The top of a drone's plug-in battery shows as part of the craft's deck. Datum: x from the middle, y from the bay's front wall toward the tail, z from the ground; mm.

- Battery tub: flange at z 43.2, to be joined for good all round. Half width 16.65 from y 0.2, 19 from y 9.7, 22.2 from y 25.2 to 81.8. Four ribs on the flange, up to z 44.7, locate the lid sideways: outer faces at x ±17.85 (y 14 to 22) and ±21.05 (y 68 to 76).
- Deck behind: flat at z 53 to x ±13.5, sloping to z 47.3 at ±22.4. Its front face stands at y 83 at z 42 and leans back 10°.
- Cells: top at z 50.4, from y 16.8 to 76.8.
- Two latch sliders at y 49.5: 12 wide, 2.3 high on the flange, out to x ±22.1, moving 1.2 inward. Their buttons, 8 wide, x 18.4 to 20.4, reach z 52.6. The lid must keep the sliders down.
- The connector, at y 8.6, grips; fingers pull there, and the pack tilts out front first.
- Lithium cells: flame-retardant plastic.
- 50,000 a year.

The lid continues the deck's flat at z 53 and, to within 0.2 mm, its slopes, so the craft needs no separate door. PC-ABS in a V0 grade meets the fire demand, and the 1 mm wall leaves 1.6 mm over the middle of the cells.

It is welded ultrasonically, which needs no screws in a crowded rim. A ridge 0.5 mm wide and 0.35 mm high runs round the edge, except at the latches, and melts first; a chamfer inside the rim catches the melt.

Two hollows, 8 × 10 mm and 4 mm deep, lie over the connector, so fingers pull where the contacts grip. Their rear walls pass 1.2 mm ahead of the cells. Hollows 11 mm long from the same front would leave only 0.17 mm: too little, since a pouch's length varies by more and the weld shakes the lid.

The front face leans 5° above z 46, but the tilt does not rest on that: as the front lifts, the lid swings back from the wall ahead. At 10° about the flange's rear edge its top goes back 9.8 × sin 10° = 1.7 mm, and the deck behind leaves 3.3 mm there, so the pack does not wedge.

Each latch has two windows, one in the side wall for the slider's foot and one in the slope for its button. The button's window is longer by the 1.2 mm of travel. Inside, two ribs per latch leave the slider 0.1 mm of play and hold it down over its whole stroke. Both windows shut off in the mould without slides.

The part in FreeCAD (millimetres):

```python
"""Pack lid. Its energy director is drawn as moulded, sunk in the tub's flange by the weld's travel"""

import math
import FreeCAD as App
import Part
from FreeCAD import Vector

SIDES = (1, -1)
DRAFT = 1  # on walls
BOSS_DRAFT = 0.6  # on bosses, ribs and bores
SHUT_OFF = 3  # on the edges of a gap in a wall, where the mould's halves slide shut on each other
RIB_ROOT = 0.25
SHOULDER = (22.7, 24.5)
TAIL_HALF = 22.7
HUMP_EDGE = 47.3
HUMP_TOP = 53
HUMP_HALF = 13.5
LEDGE = 42
BAY_HALF = 16.5
NECK_HALF = 19.3
NECK_FRONT = 9  # ahead of here the craft's opening narrows to the bay's width, and guides the pack onto its connector
SLOT_X = 19.1
SLOT_Y = 49.5
PACK_PLAY, PACK_WALL, PACK_ROUND, PACK_BACK = 0.2, 1, 0.5, 81.8
PACK_SEAM = LEDGE + PACK_PLAY + PACK_WALL
PACK_NOSE = 5
RIDGE_AT, RIDGE_WIDTH, RIDGE_HEIGHT = 0.3, 0.5, 0.35  # the energy director under the lid's rim, which melts in the weld
GRIP_X, GRIP_Y, GRIP_WIDTH, GRIP_LENGTH, GRIP_DEPTH = 7, 9.5, 8, 10, 4  # two finger hollows over the connector, clear of the cells behind
LATCH_TRAVEL = 1.2
LATCH_WIDTH = 12
LATCH_HEIGHT = 2.3
LATCH_PLAY = 0.1
THUMB_WIDTH = 8
THUMB_BACK = 18.4
THUMB_FACE = 20.4


def tan(degrees):
    return math.tan(math.radians(degrees))


def both_sides(places):
    return [(side * x, y) for x, y in places for side in SIDES]


def shifted(points, by):
    """A run of points, moved to its left."""
    ways = [(Vector(*b) - Vector(*a)).normalize() for a, b in zip(points, points[1:])]
    lefts = [Vector(-way.y, way.x, 0) for way in ways]
    moves = [(a + b) * (by / (1 + a.dot(b))) for a, b in zip([lefts[0], *lefts], [*lefts, lefts[-1]])]
    return [(x + move.x, y + move.y) for (x, y), move in zip(points, moves)]


def corners(body, least=60):
    """The edges at which a body's faces turn outward by more than least: its outside corners."""
    found = []
    for edge in body.Edges:
        faces = body.ancestorsOfType(edge, Part.Face)
        if len(faces) != 2:
            continue
        middle = edge.valueAt((edge.FirstParameter + edge.LastParameter) / 2)
        first, second = [face.normalAt(*face.Surface.parameter(middle)) for face in faces]
        if math.degrees(first.getAngle(second)) > least and not body.isInside(middle + (first - second) * 0.01, 1e-6, True):
            found.append(edge)
    return found


def closed(points):
    return Part.makePolygon([*points, points[0]])


def rectangle(width, length, r, z):
    """A rectangle's outline about the z axis, with corner radius r."""
    x, y = width / 2 - r, length / 2 - r
    centres = [Vector(x, y, z), Vector(-x, y, z), Vector(-x, -y, z), Vector(x, -y, z)]
    if not r:
        return closed(centres)
    arcs = [Part.makeCircle(r, centre, Vector(0, 0, 1), 90 * i, 90 * i + 90) for i, centre in enumerate(centres)]
    edges = []
    for arc, following in zip(arcs, [*arcs[1:], arcs[0]]):
        start = arc.valueAt(arc.LastParameter)
        end = following.valueAt(following.FirstParameter)
        edges += [arc, Part.makeLine(start, end)]
    return Part.Wire(edges)


def Block(width, length, r, root, tip, draft=DRAFT):
    """A drafted block or pocket with corner radius r: width x length at the height tip, wider toward the height root."""
    outlines = []
    for z in (root, tip):
        grown = abs(tip - z) * tan(draft)
        outlines.append(rectangle(width + 2 * grown, length + 2 * grown, r + grown if r else 0, z))
    return Part.makeLoft(outlines, True, True)


LATCH_TOP = PACK_SEAM + LATCH_HEIGHT + LATCH_PLAY  # of its guide


def pack_plan(inset):
    """Narrow between the shoulders, as wide as the tail behind them."""
    nose, neck, wide, first, second = BAY_HALF + 0.15, NECK_HALF - 0.3, TAIL_HALF - 0.5, NECK_FRONT + 0.7, SHOULDER[1] + 0.7
    half = [(0, 0.2), (nose, 0.2), (nose, first), (neck, first), (neck, second), (wide, second), (wide, PACK_BACK), (0, PACK_BACK)]
    half = shifted(half, inset)[1:-1]
    return [*half, *((-x, y) for x, y in half[::-1])]


def plan_loft(*levels):
    """Between the pack's plans at pairs of inset and height."""
    return Part.makeLoft([closed([Vector(x, y, z) for x, y in pack_plan(inset)]) for inset, z in levels], True, True)


def lid_form(inset):
    form = plan_loft(*((inset + rise * tan(DRAFT), PACK_SEAM - inset + rise) for rise in (0, 12)))

    eave = (30, HUMP_TOP - (HUMP_TOP - HUMP_EDGE) * (30 - HUMP_HALF) / (TAIL_HALF - HUMP_HALF))
    hump = [*shifted([eave, (HUMP_HALF, HUMP_TOP), (-HUMP_HALF, HUMP_TOP), (-eave[0], eave[1])], inset), (-30, 35), (30, 35)]
    form = form.common(Part.Face(closed([Vector(x, 0, z) for x, z in hump])).extrude(Vector(0, 100, 0)))

    foot = (inset, PACK_SEAM)
    front = [foot, (inset + 12 * tan(PACK_NOSE), PACK_SEAM + 12), (-2, PACK_SEAM + 12), (-2, PACK_SEAM)]
    form = form.cut(Part.Face(closed([Vector(-30, y, z) for y, z in front])).extrude(Vector(60, 0, 0)))

    bottom = HUMP_TOP - GRIP_DEPTH - inset
    grip = Block(GRIP_WIDTH + 2 * inset, GRIP_LENGTH + 2 * inset, 2 + inset, HUMP_TOP + 1, bottom, 3)
    grip = grip.makeFillet(PACK_ROUND + inset, [e for e in grip.Edges if e.CenterOfMass.z < bottom + 0.01])
    return form.cut([grip.translated(Vector(x, y, 0)) for x, y in both_sides([(GRIP_X, GRIP_Y)])])


def latch_windows():
    """In the lid's wall for the foot of each slider, and in its bevel for the button."""
    foot = Block(3.4, LATCH_WIDTH + 0.3, 0, PACK_SEAM - 1, LATCH_TOP, SHUT_OFF)
    button = Block(THUMB_FACE - THUMB_BACK + LATCH_TRAVEL + 0.3, THUMB_WIDTH + 0.3, 0, LATCH_TOP, HUMP_TOP - 1)
    windows = [foot.translated(Vector(x, y, 0)) for x, y in both_sides([(TAIL_HALF - 0.3, SLOT_Y)])]
    windows += [button.translated(Vector(x, y, 0)) for x, y in both_sides([((THUMB_BACK - LATCH_TRAVEL + THUMB_FACE) / 2, SLOT_Y)])]
    return windows


def weld_ridge():
    """The energy director: all round the lid's rim."""
    outer, inner = [
        plan_loft(*((RIDGE_AT - share * half, z) for z, share in ((PACK_SEAM, 1), (PACK_SEAM - RIDGE_HEIGHT, 0.2))))
        for half in (RIDGE_WIDTH / 2, -RIDGE_WIDTH / 2)
    ]
    return outer.cut(inner)


def flash_trap():
    """The chamfer inside the lid's rim, which the melted ridge fills."""
    inset, height = RIDGE_AT + RIDGE_WIDTH / 2, 0.7
    trap = plan_loft((inset, PACK_SEAM), (inset + height, PACK_SEAM + height))
    plan = pack_plan(inset)
    for x, y in (plan[1], plan[3]):  # the chamfer runs round the plan's inside corners as a cone
        post = Part.makeBox(1, 1, height, Vector(x - 1, y, PACK_SEAM))
        turn = post.cut(Part.makeCone(0, height, height, Vector(x, y, PACK_SEAM)))
        trap = trap.cut(post).fuse(turn)
        trap = trap.cut(post.mirror(Vector(0, 0, 0), Vector(1, 0, 0))).fuse(turn.mirror(Vector(0, 0, 0), Vector(1, 0, 0)))
    return trap.removeSplitter()


room = lid_form(PACK_WALL)
room = room.makeFillet(PACK_ROUND, [e for e in corners(room, 45) if e.CenterOfMass.z > PACK_SEAM])
rib = Block(6.8, PACK_WALL, 0, HUMP_TOP, LATCH_TOP, BOSS_DRAFT)
rib_places = both_sides([(SLOT_X - 0.5, SLOT_Y + end * (LATCH_WIDTH / 2 - 0.8)) for end in SIDES])
room = room.cut([rib.translated(Vector(x, y, 0)) for x, y in rib_places])  # hold the latches down over their whole travel
room = room.makeFillet(RIB_ROOT, [e for e in corners(room) if e.CenterOfMass.z > LATCH_TOP + 0.1])

lid = lid_form(0).cut([room, flash_trap()])
lid = lid.fuse(weld_ridge()).cut(latch_windows()).removeSplitter()

result = lid
Part.show(result)
```
